Job: one of three planets in the fast stage of a gearbox, between an 18-tooth sun and a fixed 72-tooth ring.
- Module 0.8, 20°; the planet's centre runs 18 mm from the gearbox axis. Mesh play 0.08 mm, the mating teeth each thinned by 0.04.
- A drawn-cup needle bearing, 8 × 12 × 8 mm, must sit tight in the planet and runs on an 8 mm pin at 1,600 rpm.
- Pin load 370 N at peak, half from each mesh.
- Axial room 8.6 mm, between a 14 mm thrust washer on one side and a flat wear washer on the other, with 0.2 mm of play. The thin bearing cup must not rub on either.
- The sun's teeth are 7.5 mm wide, centred within 0.3 mm of the room's middle.
- Grease; 15,000 a year.

The ring and sun leave (72 − 18)/2 = 27 teeth for the planet.

The bearing needs more width than the teeth do. At 185 N per mesh, 6 mm of face gives 185 / (6 × 0.8 × 0.35) = 110 MPa at the tooth root. So the teeth are 6 mm wide, and a 15 mm hub stands out 1.2 mm on both sides, making 8.4 mm in all. The cup then lies 0.2 mm below each end, and the hub's hard faces run on the washers.

The bore is 11.98 mm, 0.02 mm tight on the cup, with a chamfered mouth for pressing it in. The hub's wall is 1.5 mm.

16MnCr5 is turned, hobbed and case-hardened; bore and faces are ground afterwards, because hardening moves them. The gear is the same from both sides, so it can't be fitted the wrong way round.

The part in CadQuery (millimetres):

```python
"""First planet."""

from math import acos, cos, degrees, radians, sin, tan
import cadquery as cq

SEAM = 0.3
PRESS = 0.02
MODULE, PRESSURE_ANGLE, THINNING = 0.8, 20, 0.04
RING_TEETH = 72
SUN_TEETH = {1: 18, 2: 24}
PLANET_TEETH = {s: (RING_TEETH - z) // 2 for s, z in SUN_TEETH.items()}
CUP_D, CUP_W, CUP_SUNK = 12, 8, 0.2  # the first planets' needle bearings HK0808
CAGE_D = 12
CAGE_W = 10
PLANET_BORE = {1: CUP_D - PRESS, 2: CAGE_D + 0.01}  # the cup's seat N6, and the cage's raceway G6
PLANET_W = {1: CUP_W + 2 * CUP_SUNK, 2: CAGE_W + 2 * CUP_SUNK}
PLANET_HUB_D, PLANET_HUB_H = 15, {1: 1.2, 2: 0}  # the first planets' hubs stand out on both sides of their teeth


def polar(radius, angle):
    return radius * cos(radians(angle)), radius * sin(radians(angle))


def toothed(teeth, low, high, root, crest, thinning):
    """Involute flanks from radius low to high, joined by arcs through root and crest. A tooth lies on +x."""
    alpha = radians(PRESSURE_ANGLE)
    base = base_radius(teeth)
    half = 90 / teeth + degrees(tan(alpha) - alpha - thinning / (MODULE * teeth))
    radii = [low + (high - low) * (k / 4) ** 2 for k in range(5)]
    flank = [(r, half - degrees(tan(acos(base / r)) - acos(base / r))) for r in radii]
    pitch = 360 / teeth
    outline = cq.Workplane("XY").moveTo(*polar(low, -flank[0][1]))
    for tooth in range(teeth):
        middle = tooth * pitch
        up = [polar(r, middle - angle) for r, angle in flank]
        down = [polar(r, middle + angle) for r, angle in reversed(flank)]
        outline = (
            outline.spline(up[1:], includeCurrent=True)
            .threePointArc(polar(crest, middle), down[0])
            .spline(down[1:], includeCurrent=True)
            .threePointArc(polar(root, middle + pitch / 2), polar(low, middle + pitch - flank[0][1]))
        )
    return outline.close()


def base_radius(teeth):
    return polar(MODULE * teeth / 2, PRESSURE_ANGLE)[0]


def tip_d(teeth):
    return MODULE * (teeth + 2)


def spur(teeth, low, high):
    """A gear between two heights, the ends of its teeth chamfered to slide into mesh."""
    tip = tip_d(teeth) / 2
    blank = (
        cq.Workplane("XZ")
        .polyline([(0, low), (tip - SEAM, low), (tip + SEAM, low + 2 * SEAM),
                   (tip + SEAM, high - 2 * SEAM), (tip - SEAM, high), (0, high)])
        .close()
        .revolve(360, (0, 0, 0), (0, 1, 0))
    )
    return (
        toothed(teeth, base_radius(teeth), tip, MODULE * (teeth / 2 - 1.25), tip, THINNING)
        .extrude(high + 1, both=True)
        .intersect(blank)
    )


stage = 1

seat, width = PLANET_BORE[stage] / 2, PLANET_W[stage]
hub = cq.Workplane("XY").circle(PLANET_HUB_D / 2).extrude(width)

result = (
    spur(PLANET_TEETH[stage], PLANET_HUB_H[stage], width - PLANET_HUB_H[stage])
    .union(hub)
    .faces(">Z").workplane(origin=(0, 0, 0)).hole(2 * seat)
    .faces("<Z or >Z").edges(cq.selectors.RadiusNthSelector(0)).chamfer(SEAM)
)
```
